Outer wall for the rear of a small robot's right track, which also steadies the sprocket shaft. Points are x/z in mm, x rearward, z from the ground. Depths are inward from the wall's inner face.

1. The shaft's 3 mm journal lies at 87.5/38.5, from 5 to 10 mm deep, in a bronze bush 6 mm across and 4 mm long. It brings 24 N. The sprocket's hub ends 10 mm deep.
2. Round the shaft, the track's links leave a radius of 11.2 mm free.
3. Posts have screw holes at 25.4/35.7, 25.4/44.9 and 67.5/42.
4. A 4 mm pivot at 51.5/23.5 enters the wall by 2.1 mm. Its arms, 6.6 mm high, hang 37° down and lift 20°; each end needs a stop, 50 N here.
5. The track's upper run must be held up at its edge near x 57.5, inner face at z 58.
6. A guard is screwed on at 84.8/46.3.
7. The front wall ends at x 4.5 above z 30.5, at 8.5 below.
8. 100 a year.

The shaft decides this wall. A boss of 8 mm radius stands 9.6 mm in from a 3.2 mm wall, inside the 11.2 mm that the links leave free, and stops 0.4 mm short of the sprocket's hub. The bush is pressed into a reamed seat at its end. With 24 N on 3 x 4 mm it sees 2 MPa.

The wall is PETG, printed with its outer face on the bed, so the boss grows upright and its seat is round. The screw holes are 2.4 mm for 2 mm screws, which lets the wall settle on the shaft before they are tightened. The pivot's pocket is 0.3 mm loose for the same reason.

An arch of 7.3 mm radius reaches 4.5 mm into the bay and carries the track's edge at z 58.2. The guard's screw gets a small boss 4 mm deep, since 3.2 mm of wall alone gives it little thread. It also just fits inside the links. A wedge and a saddle stop the arms.

The model, in build123d:

```python
"""Right rear skirt."""

import math
from functools import cache
from build123d import *

OUT = (0, 1, 0)
BASE = (Align.CENTER, Align.CENTER, Align.MIN)
PILOT = 1.6  # for 2 mm tapping screws
CLEAR = 2.4
GAP = 0.3  # between printed pieces that move
LEAD_IN = 0.3
BOSS_R = 2.6
PRESS = 0.05  # of bearings and bushes in reamed seats
HULL_OUT = 33
PLATE = 3.2
BAY = 42  # between side plate and skirt: 1 each side of the track, which its horns keep within 0.75
BAY_BEVEL = 0.6  # leads the links in between plate and skirt
SKIRT_IN = HULL_OUT + PLATE + BAY
TRACK_Y = SKIRT_IN - BAY / 2
PLATE_TOP = 53.2
PLATE_BOTTOM = 28
LOBE_BOTTOM, LOBE_FOOT, LOBE_ROOT, LOBE_R, LOBE_BLEND = 15, 8.8, 11.1, 7, 6
SEAM_X, SEAM_STEP_X, SEAM_STEP_Z, SEAM = 4.5, 8.5, 30.5, 0.3
SKIRT_END = 96.7
REAR_SLOT = (46.4, 42, 32, 11.6)
POSTS = [(-70.3, 36.4, 45.4), (-7.4, 35.5, 46), (25.4, 35.7, 44.9)]  # x, lower and upper screw
POST_TOP = 48.4
TAIL_SCREW = (67.5, 42)
POCKET = 2.4  # blind seats in the skirts
LINK_IN = 1.6
GROUSER = 3.2
PIN_Z = GROUSER
BOGIE_X, BOGIE_STEP, PIVOT_D = -53.5, 52.5, 4
BOGIE_XS = [BOGIE_X + k * BOGIE_STEP for k in range(3)]
ARM, ARM_ANGLE, ARM_TRAVEL = 18.2, 37, 20
ARM_H = 6.6
WHEEL_R = 7.75
WHEEL_SHOULDER = 0.4
LARGE_BUSH = (3.04, 6, 4)
WHEEL_Z = PIN_Z + LINK_IN + WHEEL_R
PIVOT_Z = WHEEL_Z + ARM * math.sin(math.radians(ARM_ANGLE))
STOP_L, STOP_HALF, STOP_TAPER = 4, 4.5, 1
BUMP_FROM, BUMP_TO, BUMP_TOP = 4, 8.8, 6.8  # along the arm, and above the pivot
SKID, SKID_R, SKID_W = (57.5, 50.9), 7.3, 4.5
POST_SKID_L = 10
OUTPUT = (87.5, 38.5)
SPROCKET_END = 11
STEADY_R, STEADY_Y = 8, TRACK_Y + SPROCKET_END + 0.4  # the skirt's boss round the end of the shaft
GUARD_SCREW = (84.8, 46.3)
GUARD_BOSS_L = 4


def polar(centre, radius, angle):
    return centre[0] + radius * math.cos(math.radians(angle)), centre[1] + radius * math.sin(math.radians(angle))


SKIRT_SCREWS = [(x, z) for x, *heights in POSTS for z in heights] + [TAIL_SCREW]
POST_XS = [x for x, *_ in POSTS] + [TAIL_SCREW[0]]
PIVOTS = [(x, PIVOT_Z) for x in BOGIE_XS]


def side_plane(y):
    """The plane of the side view at y: its coordinates are x and z."""
    return Plane.XZ.offset(-y)


def rounded(corners):
    """An outline through (x, y) or (x, y, corner radius)."""
    with BuildSketch() as outline:
        Polygon(*[corner[:2] for corner in corners], align=None)
        for x, y, radius in (corner for corner in corners if len(corner) == 3):
            fillet(outline.vertices().sort_by_distance((x, y, 0))[0], radius)
    return outline.sketch


def rods(places, diameter, y0, y1, lead_in=0):
    """Cylinders along y, as bosses or holes; a lead-in widens the end at y0."""
    way = math.copysign(1, y1 - y0)
    with BuildPart() as cylinders:
        with Locations(*[Plane((x, y0, z), z_dir=(0, way, 0)) for x, z in places]):
            Cylinder(diameter / 2, abs(y1 - y0), align=BASE)
            if lead_in:
                Cone(diameter / 2 + lead_in, diameter / 2, lead_in, align=BASE)
    return cylinders.part


def lobe(x):
    """Corners of the lobe round a pivot, from front to rear."""
    return [(x - LOBE_ROOT, PLATE_BOTTOM, LOBE_BLEND), (x - LOBE_FOOT, LOBE_BOTTOM, LOBE_R), (x + LOBE_FOOT, LOBE_BOTTOM, LOBE_R), (x + LOBE_ROOT, PLATE_BOTTOM, LOBE_BLEND)]


def bay_wall(outline, way):
    """A plate from y = 0 outward, with a bevel round the face that looks that way, into the bay."""
    with BuildPart() as wall:
        with BuildSketch(side_plane(0)):
            add(outline)
        extrude(amount=PLATE, dir=OUT)
        chamfer(wall.faces().sort_by(Axis.Y)[-1 if way > 0 else 0].outer_wire().edges(), BAY_BEVEL)
    return wall.part


def wedge(half, lower=0):
    """The outline under a pivot that both arms hang on."""
    apex = (ARM_H / 2 + 0.02 + lower) / math.cos(math.radians(ARM_ANGLE))
    shoulder, foot = apex + half * math.tan(math.radians(ARM_ANGLE)), LOBE_BOTTOM + BAY_BEVEL - PIVOT_Z
    return rounded([(0, -apex), (-half, -shoulder), (-half, foot), (half, foot), (half, -shoulder)])


def arm_stops(xs, y, way):
    """Under each pivot the wedge, tapered at its end to go in between the arms, and above it the saddle that ends their travel."""
    rise = ARM_TRAVEL - ARM_ANGLE
    near, far = (polar(polar((0, 0), along, rise), ARM_H / 2 + 0.02, rise + 90) for along in (BUMP_FROM, BUMP_TO))
    saddle = [(2, ARM_H / 2 + 0.7), near, far, (far[0], BUMP_TOP)]
    with BuildPart() as stop:
        for reach, outline in ((STOP_L - STOP_TAPER, wedge(STOP_HALF)), (STOP_L, wedge(STOP_HALF - STOP_TAPER, BAY_BEVEL))):
            with BuildSketch(side_plane(way * reach)):
                add(outline)
        loft()
        with BuildSketch(side_plane(-way * BAY_BEVEL)):
            add(wedge(STOP_HALF))
        extrude(amount=BAY_BEVEL + STOP_L - STOP_TAPER, dir=(0, way, 0))
        with BuildSketch(side_plane(-way * BAY_BEVEL)):  # saddle
            Polygon(*saddle, *[(-x, z) for x, z in reversed(saddle)], align=None)
        extrude(amount=BAY_BEVEL + STOP_L, dir=(0, way, 0))
    return [Pos(x, y, PIVOT_Z) * stop.part for x in xs]


def skid(y0, y1):
    """The arched ledge that lifts the edge of the track's upper run"""
    with BuildPart() as ledge:
        with BuildSketch(side_plane(y0)):
            with Locations(SKID):
                Circle(SKID_R)
            with Locations((SKID[0], PLATE_TOP)):
                Rectangle(2 * SKID_R, SKID_R, align=(Align.CENTER, Align.MIN), mode=Mode.INTERSECT)
        extrude(amount=abs(y1 - y0), dir=(0, y1 - y0, 0))
    return ledge.part


def post_skids(xs, foot, y0, y1):
    """Arches that carry the edges of the upper run when a load slackens it, so that its horns pass over the posts"""
    with BuildPart() as arches:
        for x in xs:
            with BuildSketch(side_plane(y0)):
                with Locations((x, PLATE_TOP - SKID_R)):
                    Circle(SKID_R)
                with Locations((x, foot)):
                    Rectangle(POST_SKID_L, 2 * SKID_R, align=(Align.CENTER, Align.MIN), mode=Mode.INTERSECT)
            extrude(amount=abs(y1 - y0), dir=(0, y1 - y0, 0))
    return arches.part


@cache
def make_right_rear_skirt():
    """y = 0 on the inner face. Its bush steadies the end of the output shaft; the skirt finds its place on the shaft before its screws are drawn up."""
    seam = [(SEAM_X + SEAM, PLATE_TOP), (SEAM_X + SEAM, SEAM_STEP_Z + SEAM), (SEAM_STEP_X + SEAM, SEAM_STEP_Z + SEAM), (SEAM_STEP_X + SEAM, PLATE_BOTTOM)]
    steady, (_, bush_d, bush_l) = STEADY_Y - SKIRT_IN, LARGE_BUSH
    with BuildSketch() as outline:
        add(rounded([*seam, *lobe(BOGIE_XS[2]), (SKIRT_END, PLATE_BOTTOM + 1, 8), (SKIRT_END, PLATE_TOP, 14)]))
        with Locations(REAR_SLOT[:2]):
            RectangleRounded(*REAR_SLOT[2:], 3, mode=Mode.SUBTRACT)
    with BuildPart() as skirt:
        add(bay_wall(outline.sketch, -1))
        with BuildSketch(side_plane(0)):  # round boss on the top edge
            with Locations(SKID):
                Circle(SKID_R)
            with Locations(REAR_SLOT[:2]):
                RectangleRounded(*REAR_SLOT[2:], 3, mode=Mode.SUBTRACT)
        extrude(amount=PLATE, dir=OUT)
        add(arm_stops(BOGIE_XS[2:], 0, -1))
        add(skid(0, -SKID_W))
        add(post_skids(POST_XS[2:], POST_TOP + GAP, BAY_BEVEL, -SKID_W))
        add(rods([OUTPUT], 2 * STEADY_R, 0, steady))
        add(rods([GUARD_SCREW], 2 * BOSS_R, 0, -GUARD_BOSS_L))
        add(rods([OUTPUT], bush_d - PRESS, steady, steady + bush_l, LEAD_IN), mode=Mode.SUBTRACT)
        add(rods([OUTPUT], bush_d - 2 * WHEEL_SHOULDER, steady, steady + bush_l + 2), mode=Mode.SUBTRACT)
        add(rods(PIVOTS[2:], PIVOT_D + GAP, 0, POCKET, LEAD_IN), mode=Mode.SUBTRACT)
        add(rods([*SKIRT_SCREWS[4:], SKID], CLEAR, 0, PLATE), mode=Mode.SUBTRACT)
        add(rods([GUARD_SCREW], PILOT, 0.8 - GUARD_BOSS_L, PLATE), mode=Mode.SUBTRACT)
    return skirt.part


result = make_right_rear_skirt()
```
